This shaft drives a guided vehicle's wheel and carries the reducer's last three planets. Measure from its outer end.

- Wheel hub: 16 mm bore over the first 30 mm, a 5 x 5 x 25 mm key centred at 15 mm, an M5 end screw.
- Bearings of 17 mm bore: 33 to 43 mm and 49.5 to 57.5 mm. A standard 1 mm circlip holds the first from outside.
- Planets: 15.6 mm over the tips, on 5.02 mm press-in pins at 14.4 mm radius, at 0, 120 and 240°. Their front washers rest at 61 mm.
- A closing plate lies at 74.2 mm, with three M3 screws at 15 mm radius, at 60, 180 and 300°.
- A sun gear, also 15.6 mm, turns on the axis between the planets. Its 5 mm stub reaches forward to 59.1 mm, through a 12 mm thrust washer that runs against the carrier at 61 mm.
- The ring gear's tips leave 42 mm.

Peak torque is 57 N m, with 400 N across the hub's middle. We need 3,000 a year.

Shaft and planet carrier are one piece, because a joint between them would have to pass the full 57 N m. Turned from bar, the 17 mm journals would waste about 80% of a 39 mm section, so at this volume the blank is forged in 42CrMo4, then turned, milled and ground.

The carrier is 39 mm across and clears the ring's tips by 1.5 mm a side. Four 17 mm pockets, one on the axis and three on the pins, clear the gears by 0.7 mm. What stands between them is three posts, 13.2 mm high, which take the closing plate's M3 screws. A 5.5 mm hole in the plate gives the sun's stub room.

The journals are 17.01 mm, for a light press, with a 21 mm collar behind the second bearing. The keyway is 3 mm deep. Behind the M5 hole, even the 13 mm circle that fits beside the keyway carries the peak at 16·57,000/(π·13³) = 132 MPa.

CAD program (FreeCAD, mm):

```python
"""Output shaft. The shaft and, in one piece with it, the output carrier: a plate with three posts.

The solid's z starts at the shaft's outer end. Names in _Y count from the gearmotor's mounting face, at z = 36.
"""

import FreeCAD as App
import Part
from FreeCAD import Vector

TIGHT = 0.02
END_PLAY = 0.1
BEARING_TIGHT = 0.01
LEAD = 0.5
EDGE = 0.3
PITCH = {2.5: 0.45, 3: 0.5, 4: 0.7, 5: 0.8}
OUTPUT_BEARING = (17, 35, 10)  # 6003
CARRIER_BEARING = (17, 35, 8)
OUTPUT_CLIP = (16.2, 1, 1.1)
WASHER_T = 0.5
PILOT_L = 3
SHAFT_D, SHAFT_L, SHAFT_SHOULDER_Y, SHAFT_THREAD_L, SHAFT_MOUTH_D = 16, 30, -6, 12, 6.5
KEY_W, KEY_L, KEY_DEPTH = 5, 25, 3
SHAFT_Y = SHAFT_SHOULDER_Y - SHAFT_L
KEY_AT = SHAFT_L / 2
OUTER_BEARING_Y = -PILOT_L
CARRIER_BEARING_Y = 13.5
CARRIER_BEARING_END = CARRIER_BEARING_Y + CARRIER_BEARING[2]
MODULE = 0.6
SUN_TEETH = 24
PLANET_TEETH = 24
ORBIT = MODULE * (SUN_TEETH + PLANET_TEETH) / 2
PLANET_ANGLES, POST_ANGLES = (0, 120, 240), (60, 180, 300)
OUTPUT_FACE = 12
OUTPUT_PIN_D = 5
SIDE_ROOM = WASHER_T + END_PLAY
CARRIER_Y, CARRIER_T, CARRIER_D, COLLAR_D, PLANET_ROOM_D = 22, 3, 39, 21, 17
POST_H, POST_SCREW_R, POST_THREAD_L = OUTPUT_FACE + 2 * SIDE_ROOM, 15, 6
CARRIER_FACE_Y = CARRIER_Y + CARRIER_T
CAGE_Y = CARRIER_FACE_Y + POST_H
STUB_D, STUB_L, STUB_ROOM = 5, 2.5, 0.5  # the sun carries its thrust washer on a stub
ORIGIN, X_AXIS, Z_AXIS = Vector(0, 0, 0), Vector(1, 0, 0), Vector(0, 0, 1)


def half_section(outside, inside=None):
    """Half the section of a turned piece, from its outside and its bore."""
    inside = inside or [(0, outside[0][1]), (0, outside[-1][1])]
    points = [Vector(d / 2, 0, z) for d, z in outside + inside[::-1]]
    return Part.Face(Part.makePolygon(points + points[:1]))


def land(d, start, end, front=0.0, back=0.0):
    """One diameter of a turned outline with its chamfers; they are negative in a bore."""
    first = [(d - 2 * front, start), (d, start + abs(front))] if front else [(d, start)]
    return first + ([(d, end - abs(back)), (d - 2 * back, end)] if back else [(d, end)])


def groove(d, start, width, surface):
    """The ring that a groove takes out of a diameter."""
    return half_section(land(max(d, surface), start, start + width), land(min(d, surface), start, start + width))


def drill_depth(d, thread):
    return thread + 1.5 * PITCH[d] + 0.05


def blind_hole(d, depth):
    """A drilled hole with its point, going down from z = 0."""
    section = half_section(land(d, -depth, 0), [(0, -depth - 0.3 * d), (0, 0)])
    return section.revolve(ORIGIN, Z_AXIS, 360)


def tapped_hole(d, thread):
    hole = Part.makeCylinder(d / 2, thread, Vector(0, 0, -thread))
    return hole.fuse(blind_hole(d - PITCH[d], drill_depth(d, thread))).removeSplitter()


SHAFT_END = CAGE_Y - SHAFT_Y
SHAFT_FACE = CARRIER_FACE_Y - SHAFT_Y
SHAFT_COLLAR = CARRIER_BEARING_END - SHAFT_Y
SHAFT_OUTSIDE = (land(SHAFT_D, 0, SHAFT_L, 1) + land(OUTPUT_BEARING[0] + BEARING_TIGHT, SHAFT_L + LEAD, SHAFT_COLLAR)
                 + land(COLLAR_D, SHAFT_COLLAR, CARRIER_Y - SHAFT_Y) + land(CARRIER_D, CARRIER_Y - SHAFT_Y, SHAFT_END, EDGE, EDGE))
SHAFT_GROOVE_Z = OUTER_BEARING_Y - OUTPUT_CLIP[2] - SHAFT_Y
STUB_HOLE = (STUB_D + STUB_ROOM, STUB_L)

shaft = half_section(SHAFT_OUTSIDE).revolve(ORIGIN, Z_AXIS, 360)
clip_groove = groove(OUTPUT_CLIP[0], SHAFT_GROOVE_Z, OUTPUT_CLIP[2], COLLAR_D)
shaft = shaft.cut(clip_groove.revolve(ORIGIN, Z_AXIS, 360))

# Room for the sun and the planets, which leaves the posts
shaft = shaft.cut(Part.makeCylinder(PLANET_ROOM_D / 2, POST_H, Vector(0, 0, SHAFT_FACE)))
planet_room = Part.makeCylinder(PLANET_ROOM_D / 2, POST_H, Vector(ORBIT, 0, SHAFT_FACE))
for a in PLANET_ANGLES:
    shaft = shaft.cut(planet_room.rotated(ORIGIN, Z_AXIS, a))

shaft = shaft.cut(blind_hole(*STUB_HOLE).translated(Vector(0, 0, SHAFT_FACE)))

# Countersunk holes for the planets' pins
pin_r = OUTPUT_PIN_D / 2
pin_hole = Part.makeCylinder(pin_r, CARRIER_T, Vector(ORBIT, 0, SHAFT_FACE - CARRIER_T))
pin_sink = Part.makeCone(pin_r, pin_r + EDGE, EDGE, Vector(ORBIT, 0, SHAFT_FACE - EDGE))
for a in PLANET_ANGLES:
    shaft = shaft.cut(pin_hole.rotated(ORIGIN, Z_AXIS, a))
    shaft = shaft.cut(pin_sink.rotated(ORIGIN, Z_AXIS, a))

post_hole = tapped_hole(3, POST_THREAD_L).translated(Vector(POST_SCREW_R, 0, SHAFT_END))
for a in POST_ANGLES:
    shaft = shaft.cut(post_hole.rotated(ORIGIN, Z_AXIS, a))

# Threaded hole in the shaft's outer end, with its mouth
shaft = shaft.cut(tapped_hole(5, SHAFT_THREAD_L).rotated(ORIGIN, X_AXIS, 180))
shaft = shaft.cut(Part.makeCone(SHAFT_MOUTH_D / 2, 0, SHAFT_MOUTH_D / 2))

# Keyway
key_x = SHAFT_D / 2 - KEY_DEPTH
key_r = (KEY_W - TIGHT) / 2
low, high = KEY_AT - KEY_L / 2, KEY_AT + KEY_L / 2
p1 = Vector(key_x, -key_r, low + key_r)
p2 = Vector(key_x, -key_r, high - key_r)
p3 = Vector(key_x, key_r, high - key_r)
p4 = Vector(key_x, key_r, low + key_r)
slot = Part.Wire([
    Part.LineSegment(p1, p2).toShape(),
    Part.Arc(p2, Vector(key_x, 0, high), p3).toShape(),
    Part.LineSegment(p3, p4).toShape(),
    Part.Arc(p4, Vector(key_x, 0, low), p1).toShape(),
])
shaft = shaft.cut(Part.Face(slot).extrude(Vector(KEY_W, 0, 0)))

result = shaft.removeSplitter()
Part.show(result)
```
